- Two of these side plates hold the jaws of a concrete crusher between them; 300 a year.
- Datum: the tool's mounting face on its centre line; x toward the jaw tips, z across the jaws.
- Each jaw turns on an 80 mm pin at (520, ±160), held in both plates.
- In a full bite on the middle teeth each pin is pushed outward, away from the other, with 1,180 kN, shared by the two plates.
- A keeper on each pin is held by two M10 screws, at (496, ±102) and (544, ±102).
- The plate stands on a round flange of 250 mm diameter, face at x = 58, with its inner face 78.5 mm off the centre line.
- Concrete must be able to enter between the jaws as far back as x = 590.
- Constant scraping by concrete and bar ends.
- The bores must be machined true to each other.

Each bore carries 590 kN, and broken concrete scrapes past all day. That calls for wear steel of 450 HB, 20 mm thick, cut to outline from plate and then bored. On 80 x 18 mm, between the bore's chamfers, the pin bears with about 410 MPa, which mild plate would not stand.

Round each pin I leave an 86 mm radius, set 6 mm further out than the bore, so 52 mm of steel lies where the pin pushes. The weakest section runs through the bore: 76 + 46 mm of steel, 20 thick, so 590 kN gives 242 MPa on average. The middle of the 46 mm leg lies 63 mm from the pin's line, that of the other 78 mm, so the thin leg takes about 326 kN, or 355 MPa.

Between the pins the front edge is hollowed to x = 580 for the concrete. This edge is pulled hardest beside the keeper's screws, at z = ±102. There the plate is 260 mm wide, less two 10 mm holes, and the pull lies 59 mm off the middle of that section: 123 + 168, so about 290 MPa. Steel of 450 HB yields only above 1,000 MPa.

Behind the pins the plate narrows to a 150 mm waist. It meets the flange over 140 mm, which stays inside the disc. Four 6.6 mm holes hold it down for boring.

The part in build123d (millimetres):

```python
"""Crusher cheek, drawn flat: x is the datum's x, y is the datum's z, and z runs through the plate's thickness."""

import math
from types import SimpleNamespace as Sizes
from build123d import *

JAW_PIN = 80
LEAD_IN = 1
KEEPER = Sizes(length=76, width=40, t=8, lap=8, play=0.05, lip=8, screws=[(-24, 26), (24, 26)])  # it lies lap deep in a crusher pin's slot, behind a lip
FLANGE_T = 18
ROTATOR_H = 40
JAW_PIVOT = (520, 160)
CRUSHER_T = 20
CLAMP_HOLE = 6.6
CUT = Mode.SUBTRACT
SIDES = (1, -1)


def polar(start, length, angle):
    return start[0] + length * math.cos(math.radians(angle)), start[1] + length * math.sin(math.radians(angle))


def heading(a, b):
    return math.degrees(math.atan2(b[1] - a[1], b[0] - a[0]))


def both(points):
    """The points and their twins across the x axis."""
    return [(x, s * y) for x, y in points for s in SIDES]


def closed(turns):
    """A face through turns, each one point or the three points of an arc, with straight lines between them."""
    with BuildSketch() as face:
        with BuildLine():
            for turn, following in zip(turns, turns[1:] + turns[:1]):
                if len(turn) == 3:
                    ThreePointArc(*turn)
                if math.dist(turn[-1], following[0]) > 1e-5:
                    Line(turn[-1], following[0])
        make_face()
    only = face.sketch.face()
    return only if only.normal_at().Z > 0 else -only


def outline(*corners):
    """A polygon whose corners (x, y) are sharp and whose corners (x, y, radius) are rounded."""
    turns = []
    for before, corner, after in zip(corners[-1:] + corners[:-1], corners, corners[1:] + corners[:1]):
        if len(corner) == 2 or not corner[2]:
            turns.append([corner[:2]])
            continue
        back, on = heading(corner, before), heading(corner, after)
        half = ((on - back + 180) % 360 - 180) / 2
        leg, depth = corner[2] / math.tan(math.radians(abs(half))), corner[2] / math.sin(math.radians(abs(half))) - corner[2]
        turns.append([polar(corner, leg, back), polar(corner, depth, back + half), polar(corner, leg, on)])
    return closed(turns)


def hull(*circles):
    """The tangent outline anticlockwise round circles (x, y, radius); a negative radius is a hollow."""
    pairs = zip(circles, circles[1:] + circles[:1])
    leaves = [heading(a, b) - math.degrees(math.acos((a[2] - b[2]) / math.dist(a[:2], b[:2]))) for a, b in pairs]
    turns = []
    for circle, start, end in zip(circles, leaves[-1:] + leaves[:-1], leaves):
        sweep_angle = (end - start) % (360 if circle[2] > 0 else -360)
        turns.append([polar(circle, circle[2], start + f * sweep_angle) for f in (0, 0.5, 1)] if circle[2] else [circle[:2]])
    return closed(turns)


def rounds(d, axis, start, end, points=((0, 0),), mode=Mode.ADD):
    """Round bosses along an axis; the points give the other two coordinates, in the order x, y, z."""
    k, turn = "xyz".index(axis), {"x": (0, 90, 0), "y": (90, 0, 0), "z": (0, 0, 0)}[axis]
    with Locations(*[(*p[:k], (start + end) / 2, *p[k:2]) for p in points]):
        Cylinder(d / 2, abs(end - start), rotation=turn, mode=mode)


def holes(d, axis, start, end, points=((0, 0),)):
    rounds(d, axis, start, end, points, CUT)


def turned(*profile, mode=Mode.ADD):
    """Revolves a profile of (radius, z) about z."""
    revolve(Plane.XZ * outline(*profile), Axis.Z, mode=mode)


def pin_bores(d, start, end, points=((0, 0),)):
    """Bores along z with a lead-in chamfer at both ends."""
    with BuildPart() as cutter:
        turned((0, start), (d / 2 + LEAD_IN, start), (d / 2, start + LEAD_IN), (d / 2, end - LEAD_IN), (d / 2 + LEAD_IN, end), (0, end))
    with Locations(*[p[:2] for p in points]):
        add(cutter.part, mode=CUT)


def along_z(face, z0, z1, mode=Mode.ADD):
    extrude(Plane.XY.offset(z0) * face, z1 - z0, dir=(0, 0, 1), mode=mode)


def on_link(origin, angle, point):
    """A point of a link, in the plane that the link lies in."""
    return polar(polar(origin, point[0], angle), point[1], angle + 90)


def keeper_screws(d, at, angle):
    """The screws of a keeper that lies toward that angle from a pin."""
    return [on_link(at, angle, (d / 2 - KEEPER.lap + y, x)) for x, y in KEEPER.screws]


(x, z), root = JAW_PIVOT, ROTATOR_H + FLANGE_T
with BuildPart() as cheek:
    along_z(hull((root, 70, 0), (root, -70, 0), (230, -295, -220), (x, -z - 6, 86), (x + 210, 0, -150), (x, z + 6, 86), (230, 295, -220)), 0, CRUSHER_T)
    pin_bores(JAW_PIN, 0, CRUSHER_T, both([JAW_PIVOT]))
    holes(10, "z", 0, CRUSHER_T, both(keeper_screws(JAW_PIN, JAW_PIVOT, -90)))
    holes(CLAMP_HOLE, "z", 0, CRUSHER_T, both([(root + 50, 40), (x - 130, 50)]))  # holding-down holes for boring

result = cheek.part
```
